Inside the wrist cage of a survey arm, the wrist roll's motor stands upright on the cage's floor, and loose leads could rub on it. We want a cover over it, for two arms a year.

From the floor and the motor's axis: the motor is 62 mm across and 42 mm high. Its lead, 3.5 mm thick, comes out of its side 32 mm up, toward the back on the cable side, and is already plugged in when the cover goes on from above.

Room is short. The wrist's swing drive sweeps past 45 mm above the floor. Another motor's cover stands 35 mm from the axis on the gear side, from 31 mm up. The side frames are 38 mm from the axis at front and back. The cover must be held from above. It carries no load beyond the touch of a cable.

Height decides this part: 42 mm of motor under a sweep at 45 mm leaves 3 mm for gap, roof and clearance. The cap has a roof of 1.6 mm, 0.4 mm above the motor, and ends at 44 mm. The wall is also 1.6 mm, round a 62.8 mm bore, so the outside is 66 mm and passes the neighbouring cover by 2 mm.

PA12 powder prints such a thin can without supports, and two a year justify no tool. It is painted.

The lead is in place first, so the wall has a slot 14 mm wide, from just above the lead's exit down to the open rim. The cap drops over motor and lead together.

A flange 3 mm thick on the gear side holds it with two M3 screws, 60 mm apart. They stand outside the can, where a driver reaches them from above, and the flange stays 3 mm inside each side frame. The top edge is rounded 2.5 mm for the cables' sake.

The model, in build123d:

```python
"""Roll motor cap. Over the wrist roll's motor, inside the cage. z runs up the motor's axis, and z = 0 lies 151.5 mm above the cage's floor; x points to the front, y to the gear side."""

import math
from dataclasses import dataclass, replace
from build123d import *

FOREARM = 275
X, Y, Z = Vector(1, 0, 0), Vector(0, 1, 0), Vector(0, 0, 1)
CLEARANCE = {2: 2.4, 3: 3.4, 4: 4.5, 5: 5.5, 6: 6.6}  # ISO 273 medium
COUNTERBORE = {3: 6.5, 4: 7.5, 5: 9.5, 6: 11}
NIP = 0.03  # housing and hub are faced to their measured crossed roller ring and end this much short of it, so the screws clamp the ring before the faces meet
BALL_BEARINGS = {"685": (5, 11, 5), "6800": (10, 19, 5), "6802": (15, 24, 5), "6803": (17, 26, 5), "6804": (20, 32, 7), "6805": (25, 37, 7), "688": (8, 16, 5), "6806": (30, 42, 7), "6810": (50, 65, 7)}
END_FLOAT = 0.3
SPIGOT = 1.5  # length of the pilots between the links' own pieces
FLIP = Rot(180, 0, 0)


def at(x, y, z, way=Z, x_dir=None):
    """A place whose z points along way."""
    return Location(Plane((x, y, z), x_dir=x_dir or (Y if abs(way.X) > 0.5 else X), z_dir=way))


def polar(radius, angle):
    return radius * math.cos(math.radians(angle)), radius * math.sin(math.radians(angle))


def circle_of(pcd, count, start=0, z=0, turn=Location()):
    """Places on a bolt circle about z."""
    return tuple(Pos(*polar(pcd / 2, start + 360 * k / count), z) * turn for k in range(count))


@dataclass(frozen=True)
class Bolts:
    """Socket screws: places are under their heads, grip is what they clamp, sink is how deep the heads lie."""
    m: int
    length: float
    grip: float
    places: tuple
    sink: float = 0

    def moved(self, place):
        return replace(self, places=tuple(place * p for p in self.places))

    def __add__(self, other):
        return replace(self, places=self.places + other.places)


@dataclass(frozen=True)
class Dowels:
    """Hardened pins: places lie on the face that they are pressed into, and look out of it."""
    d: int
    length: float
    sunk: float
    places: tuple

    def moved(self, place):
        return replace(self, places=tuple(place * p for p in self.places))


def along_z(m, length, grip, z, spots, sink=0, way=Z):
    return Bolts(m, length, grip, tuple(at(x, y, z, way) for x, y in spots), sink)


PILOT = 1
INNER_CLAMP = 3
SEAL_RING = 4.5
SET_BACK = 0.5  # of the hub's spigot and pins, under the heads of the flexspline's screws
GENERATOR_SEAT = 1.5  # the wave generator's hub face above the circular spline's


@dataclass(frozen=True)
class Gear:
    """A strain wave set in its housing, greased, with sealant on its faces. z = 0 is the circular spline's outer face; the output lies toward +z."""
    size: int
    ratio: int
    torque: tuple  # rated, peak
    od: float  # circular spline
    width: float
    pitch_d: float
    cup: float  # height of the flexspline's output face
    boss: tuple  # its boss: diameter, thickness, bore
    stack: tuple  # through screws: circle, count, thread, length, sink
    cup_screws: tuple  # circle, count, thread, length
    cup_pins: tuple  # through flexspline and inner clamp into the hub: circle, count, diameter, length
    out: tuple  # the hub's threads: circle, thread, depth
    out_pins: tuple  # its two dowels: circle, diameter, length
    bearing: tuple  # crossed roller: bore, outside, width
    seal: tuple  # bore, which is the hub's pilot, and outside
    gap: float  # hub face above the seal ring
    tail: str  # the input shaft's bearing in the hub
    hub_bore: float
    grams: tuple  # circular spline, flexspline, wave generator, bearing

    shell = property(lambda g: g.od + 4)
    seat = property(lambda g: g.cup + INNER_CLAMP)
    top = property(lambda g: g.seat + g.bearing[2])
    ring_top = property(lambda g: g.top + SEAL_RING)
    face = property(lambda g: g.ring_top + g.gap)
    nose = property(lambda g: g.cup - g.boss[1])
    spigot = property(lambda g: g.nose + SET_BACK)
    reader_r = property(lambda g: g.seal[0] / 2 + 3.5)


G17 = Gear(17, 100, (16, 37), 60, 5, 43.2, 13, (27, 2, 14), (54, 6, 3, 35, 0), (19, 6, 3, 10), (19, 3, 3, 8), (19, 3, 7), (24, 3, 8), (25, 41, 8), (30, 37), 5, "685", 8.5, (55, 15, 30, 50))
MOTOR_WALL = 6
FRONT_WALL = 4.5
CAP_SPIGOT = 2
CAP_FLANGE = 5
LEAD_HOLE, LEAD_ANGLE = 5.5, 60
BRAKE_PCD = 40


@dataclass(frozen=True)
class Motor:
    """A frameless motor in its housing. z = 0 is the front face; the shaft points to +z."""
    od: float  # stator
    stack: float
    winding: float  # length over the end windings
    gap_d: float
    bore: float  # rotor
    torque: tuple  # all day, peak
    length: float  # housing
    bearings: tuple  # front, rear
    stub: tuple  # seat of the pulley or wave generator: diameter, length
    nose: float  # the shaft's shoulder above the front face
    rear_pcd: float
    grams: tuple  # stator, rotor

    shell = property(lambda m: m.od + 2 * MOTOR_WALL)
    pilot = property(lambda m: BALL_BEARINGS[m.bearings[0]][1] + 5)
    lips = property(lambda m: [BALL_BEARINGS[name][1] - 3 for name in m.bearings])  # behind the outer rings
    front = property(lambda m: -FRONT_WALL - 0.5 - (m.winding - m.stack) / 2)  # of the laminations
    board = property(lambda m: CAP_SPIGOT - m.length)
    shoulder = property(lambda m: m.board - END_FLOAT)  # the shaft's, for the rear bearing
    rear = property(lambda m: -m.length - CAP_FLANGE)
    floor = property(lambda m: m.nose - GENERATOR_SEAT)  # of a plate that takes the motor in line


M50 = Motor(50, 14, 22, 35, 26, (0.42, 1.2), 37, ("6800", "6800"), (8, 9), 8.5, BRAKE_PCD, (118, 43))
PLATE = 8  # a belt plate under its motor
BELT_PITCH = 3
PULLEY_WIDTH = 9
MOTOR_TEETH = 16


def pitch_radius(teeth):
    return teeth * BELT_PITCH / (2 * math.pi)


@dataclass(frozen=True)
class Stop:
    """A hardened pin in the gear's housing, which stands out through the seal ring and runs in an arc groove of the piece on the hub. It bears the drive's peak torque."""
    piece: str
    d: int
    length: int
    radius: float
    angle: float  # in the gear's frame
    reach: float  # beyond the hub's face


@dataclass(frozen=True)
class Drive:
    """One axis: seat places the gear on the link that carries it, hub places its output face on the other link."""
    gear: Gear
    motor: Motor
    seat: Location
    hub: Location
    hub_screws: tuple  # length, grip, sink
    belt: tuple = ()  # teeth of the belt and of the driven pulley
    floor: float = 0  # of the belt plate, under the circular spline
    brake: float = 0  # N m at the motor
    hollow: bool = False
    inverted: bool = False  # gear and motor ride on the outer link
    turn: float = 0  # of the motor, for its lead
    reader: float = 180  # where the output encoder's reader stands
    outboard: bool = False  # the motor stands on a bridge beyond the belt
    stop: Stop = None  # on the axes that could otherwise turn on until the trunk held them

    @property
    def stop_pin(self):
        """In the gear's frame."""
        s, mouth = self.stop, self.gear.top - PILOT - NIP
        return Dowels(s.d, s.length, s.length - (self.gear.face + s.reach - mouth), circle_of(2 * s.radius, 1, s.angle, mouth))

    @property
    def centres(self):
        """Distance between the pulleys that the belt's length gives."""
        big, small = pitch_radius(self.belt[1]), pitch_radius(MOTOR_TEETH)
        c = free = (self.belt[0] * BELT_PITCH - math.pi * (big + small)) / 2
        for _ in range(8):
            a = math.asin((big - small) / c)
            c = (free - a * (big - small)) / math.cos(a)
        return c

    @property
    def motor_place(self):
        """In the gear's frame."""
        if not self.belt:
            return Pos(0, 0, -self.motor.floor)
        if self.outboard:
            return Pos(self.centres, 0, -self.floor - 0.5 - PULLEY_WIDTH - self.motor.nose)
        return Pos(self.centres, 0, PLATE - self.floor) * FLIP

    @property
    def bore(self):
        """The wave generator's."""
        return INPUT_SHAFT[self.gear.size][1] if self.belt else self.motor.stub[0]


INPUT_SHAFT = {32: ("6805", 24, 24, 17), 25: ("6802", 14, 8, 0), 20: ("6800", 8, 8, 0), 17: ("6800", 8, 8, 0)}
COLLAR_FACE = 83
CAGE_SEAT = COLLAR_FACE + G17.face - FOREARM
WRIST_ROLL = Drive(G17, M50, at(0, 0, CAGE_SEAT, -Z, -Y), at(0, 0, COLLAR_FACE, -Z), (10, 4.5, 3.5 + SPIGOT), inverted=True, stop=Stop("Forearm collar", 5, 18, 24.5, 0, 1.5))


def bore(places, *steps, lead=0, point=False):
    """Stepped holes down each place's z; steps are (diameter, depth)."""
    half, depth = [(0, 0)], 0
    for d, deep in steps:
        half += [(d / 2 + lead, 0), (d / 2, -lead)] if lead and not depth else [(d / 2, -depth)]
        half.append((d / 2, -deep))
        depth = deep
    half.append((0, -depth - point * d / 2 * math.tan(math.radians(20))))
    tool = Solid.revolve(Face(Wire.make_polygon([(r, 0, z) for r, z in half])), 360, Axis.Z)
    add([place * tool for place in places], mode=Mode.SUBTRACT)


def clearance_holes(bolts, depth=0):
    head = [(COUNTERBORE[bolts.m], bolts.sink)] if bolts.sink else []
    bore([p * Pos(0, 0, bolts.sink) for p in bolts.places], *head, (CLEARANCE[bolts.m], bolts.sink + (depth or bolts.grip)))


def wrap(circles, inset=0):
    """The face inside a band drawn anticlockwise round circles (x, y, radius); a negative radius is a hollow corner."""
    rounds = [(Vector(x, y), r - inset) for x, y, r in circles]
    runs = []
    for (a, ra), (b, rb) in zip(rounds, rounds[1:] + rounds[:1]):
        out = math.atan2((b - a).Y, (b - a).X) - math.acos((ra - rb) / (b - a).length)
        runs.append(out)
    edges, rim = [], lambda c, r, t: c + Vector(math.cos(t), math.sin(t)) * r
    for k, (c, r) in enumerate(rounds):
        before, after, (c2, r2) = runs[k - 1], runs[k], rounds[(k + 1) % len(rounds)]
        if r:
            sweep = (after - before) % math.tau if r > 0 else -((before - after) % math.tau)
            edges.append(Edge.make_three_point_arc(rim(c, r, before), rim(c, r, before + sweep / 2), rim(c, r, after)))
        edges.append(Edge.make_line(rim(c, r, after), rim(c2, r2, after)))
    return Face(Wire(edges))


def outline(corners, inset=0):
    """The face inside corners (x, y, radius), given in either sense."""
    points = [Vector(x, y) for x, y, _ in corners]
    if sum(a.cross(b).Z for a, b in zip(points, points[1:] + points[:1])) < 0:
        return outline(corners[::-1], inset)
    circles = []
    for a, b, c, (*_, r) in zip(points[-1:] + points, points, points[1:] + points[:1], corners):
        back, on = (a - b).normalized(), (c - b).normalized()
        centre = b + (back + on) * (r / abs(back.cross(on).Z))
        circles.append((centre.X, centre.Y, math.copysign(r, on.cross(back).Z)))
    return wrap(circles, inset)


def oblong(u0, u1, v0, v1, r=0, inset=0):
    return outline([(u0, v0, r), (u1, v0, r), (u1, v1, r), (u0, v1, r)], inset)


def disc(d, u=0, v=0):
    return Pos(u, v) * Face(Wire.make_circle(d / 2))


def laid(way, level):
    """The plane of an outline: (y, z) across x, (x, z) across y, (x, y) across z."""
    return Plane.YZ.offset(level) if way is X else Plane.XZ.offset(-level) if way is Y else Plane.XY.offset(level)


def slab(face, way, start, end, mode=Mode.ADD, place=Location()):
    """Extrudes an outline along x, y or z, from start to end."""
    extrude(place * (laid(way, start) * face), amount=abs(end - start), dir=heading(place, way * (end - start)), mode=mode)


def pocket(face, way, start, end, place=Location()):
    slab(face, way, start, end, Mode.SUBTRACT, place)


def heading(place, way=Z):
    return ((place * Pos(way)).position - place.position).normalized()


def lead_place(m):
    """Where the lead leaves the motor housing."""
    return Rot(0, 0, LEAD_ANGLE) * at(m.shell / 2, 0, m.board + LEAD_HOLE / 2 + 0.5, X)


ROLL_CAP_BOLTS = along_z(3, 8, 3, CAGE_SEAT + M50.floor + 3, [(-30, 26), (30, 26)])
BOSS_D = 10


def soft_block(face, way, start, end, radius, ends=(0, -1), place=Location()):
    """An outline extruded, with the edges of one end or both rounded."""
    with BuildPart(mode=Mode.PRIVATE) as block:
        slab(face, way, start, end)
        groups = block.edges().group_by(Axis((0, 0, 0), way * (end - start)))
        fillet([edge for k in ends for edge in groups[k]], radius)
    return place * block.part


def shell(outside, inside, *bolts):
    """The outer bodies less the inner ones, with a boss for each screw from its seat up to the skin."""
    whole = outside[0].fuse(*outside[1:]) if outside[1:] else outside[0]
    add(whole)
    for room in inside:
        add(room, mode=Mode.SUBTRACT)
    for b in bolts:
        add([whole & p * Pos(0, 0, -b.grip) * Solid.make_cylinder(BOSS_D / 2, b.grip + b.sink) for p in b.places])
        clearance_holes(b)


low = CAGE_SEAT + M50.floor
with BuildPart() as cap:
    shell([soft_block(disc(M50.shell + 4), Z, low, low - M50.rear + 2, 2.5, [-1]), soft_block(oblong(-35, 35, 18, 31, 4.5), Z, low, low + 3, 0.5, [-1])],
          [soft_block(disc(M50.shell + 0.8), Z, low - 1, low - M50.rear + 0.4, 0.3, [-1])])
    pocket(oblong(-7, 7, -6, M50.length, 3), Z, -6, 6, WRIST_ROLL.seat * WRIST_ROLL.motor_place * lead_place(M50))
    clearance_holes(ROLL_CAP_BOLTS)

result = cap.part
```
